Two steered wheels of a camera dolly are set by hand, and each hangs on a short link that turns about an upright 3 mm pin. With the pin at mid-height as datum, the link enters a fork whose 9 mm round knuckles leave a 10.1 mm gap with a flat floor 4.3 mm from the pin; springs press the joint along the pin with 92 N, so that friction holds 0.1 N m. The wheel, 40 mm across, turns on a level M3 screw 12 mm out from the pin, and its bearing spacer seats on a face 4.7 mm behind the pin. The link must stop at 45° forward and 10° back, carry 7 N at the wheel and fit the left and right sides alike. That makes 20,000 a year.

One shape can serve both sides if it is symmetrical about mid-height, because it can then be turned over. That halves the tooling.

It is moulded in glass-filled nylon, which stays stiff under the lasting 92 N. A tongue 9.8 mm high enters the fork with 0.3 mm to spare. The face pressed against the fork bears on about 45 mm², so the pressure there is only 2 MPa. Two flats on the tongue's nose meet the fork's floor at 45° and 10°, so the stops need no extra part. The root is hollowed round the knuckles to let it swing.

Outside the fork the arm is 9.5 mm thick and falls from 20 to 18 mm in height, with chamfered front edges. It is hollow behind the wheel, with 2 mm walls. A boss there holds a 4 mm hole, 7.5 mm deep, for the threaded insert of the wheel's screw.

CAD program (CadQuery, mm):

```python
"""Arm. Its origin is on the pin; y runs out to the axle, x toward the wheel."""

import math
import cadquery as cq

WALL = 2
DRAFT = 0.7
WING_H = 20
KNUCKLE_R = 4.5
PIN_D = 3
TONGUE_H = 9.8
STOP_R = 4.3
STEER_FORWARD = 45
STEER_BACK = 10
ARM_X, ARM_Y, ARM_END_H, AXLE_Y = (-4.8, 4.7), (2.8, 19), 18, 12


def polar(radius, degrees):
    return cq.Vector(radius * math.cos(math.radians(degrees)), radius * math.sin(math.radians(degrees)), 0)


def oblong(width, height, radius):
    """A rectangle with rounded corners."""
    return cq.Sketch().rect(width, height).vertices().fillet(radius)


(front, rear), (root, end), edge = ARM_X, ARM_Y, 2.2


def side_view(x, inset, start=root, corner=5):
    high, low = WING_H / 2 - inset, ARM_END_H / 2 - inset
    wire = cq.Wire.makePolygon(
        [cq.Vector(x, start, -high), cq.Vector(x, end - inset, -low), cq.Vector(x, end - inset, low), cq.Vector(x, start, high)],
        close=True,
    )
    return wire.fillet2D(corner - inset, cq.Workplane(obj=wire).vertices(">Y").vals())


forward, back = polar(STOP_R, -90 - STEER_FORWARD), polar(STOP_R, -90 + STEER_BACK)
cove = KNUCKLE_R + 0.3
arm = cq.Workplane(obj=cq.Solid.makeLoft([side_view(front, edge), side_view(front + edge, 0.12), side_view(rear, 0)], True))

# the root is hollowed round the fork's knuckles
for side in (1, -1):
    arm = arm.cut(
        cq.Workplane("XZ")
        .polyline([(0, side * TONGUE_H / 2), (cove, side * TONGUE_H / 2), (cove + 0.1, side * 11), (0, side * 11)])
        .close()
        .revolve(360, (0, 0, 0), (0, 1, 0))
    )

# the tongue, with a flat for each end of the swing and a lead-in at its nose
tongue = (
    cq.Workplane("XY")
    .moveTo(forward.x, forward.y)
    .lineTo(front, forward.y + (forward.x - front) / math.tan(math.radians(STEER_FORWARD)))
    .lineTo(front, root)
    .lineTo(rear, root)
    .lineTo(rear, back.y + (rear - back.x) * math.tan(math.radians(STEER_BACK)))
    .lineTo(back.x, back.y)
    .threePointArc((0, 0.15 - STOP_R), (forward.x, forward.y))
    .close()
    .extrude(TONGUE_H / 2, both=True)
)
nose, half = STOP_R - 0.7, TONGUE_H / 2
for side in (1, -1):
    tongue = tongue.cut(
        cq.Workplane("XZ")
        .polyline([(-nose, side * half), (-7, side * (half - 1.2)), (-7, side * half)])
        .close()
        .revolve(180, (0, 0, 0), (0, 1, 0))
    )
arm = arm.union(tongue)

# hollow behind the wheel, with the axle's boss
hollow = cq.Workplane(
    obj=cq.Solid.makeLoft(
        [
            side_view(front + WALL, WALL + 1.2, cove + 2),
            side_view(front + WALL + 1.2, WALL + 0.1, cove + 1.9),
            side_view(rear, WALL, cove + 1.8),
        ],
        True,
    )
)
slot_y = (3.6, cove + 3.5)
slot = (
    cq.Workplane("ZY", origin=(rear, sum(slot_y) / 2, 0))
    .placeSketch(oblong(6, slot_y[1] - slot_y[0], 0.8))
    .extrude(rear - front - WALL - 0.5, taper=DRAFT)
)
boss_y = (AXLE_Y - 3.6, end + 2)
boss_l = boss_y[1] - boss_y[0]
spread = (rear - front) * math.tan(math.radians(DRAFT))
boss = (
    cq.Workplane("ZY", origin=(rear, sum(boss_y) / 2, 0))
    .placeSketch(
        oblong(7.2, boss_l, 3.5),
        oblong(7.2 + 2 * spread, boss_l + 2 * spread, 3.5 + spread).moved(cq.Location(cq.Vector(0, 0, rear - front))),
    )
    .loft(ruled=True)
)
arm = arm.cut(hollow.union(slot).cut(boss))

axle_hole = cq.Workplane("ZY", origin=(rear, AXLE_Y, 0)).circle(2).extrude(rear - front - WALL, taper=0.52)
pin_hole = cq.Workplane("XY").circle(PIN_D / 2 + 0.06).extrude(TONGUE_H / 2, both=True)

result = arm.cut(axle_hole).cut(pin_hole)
```
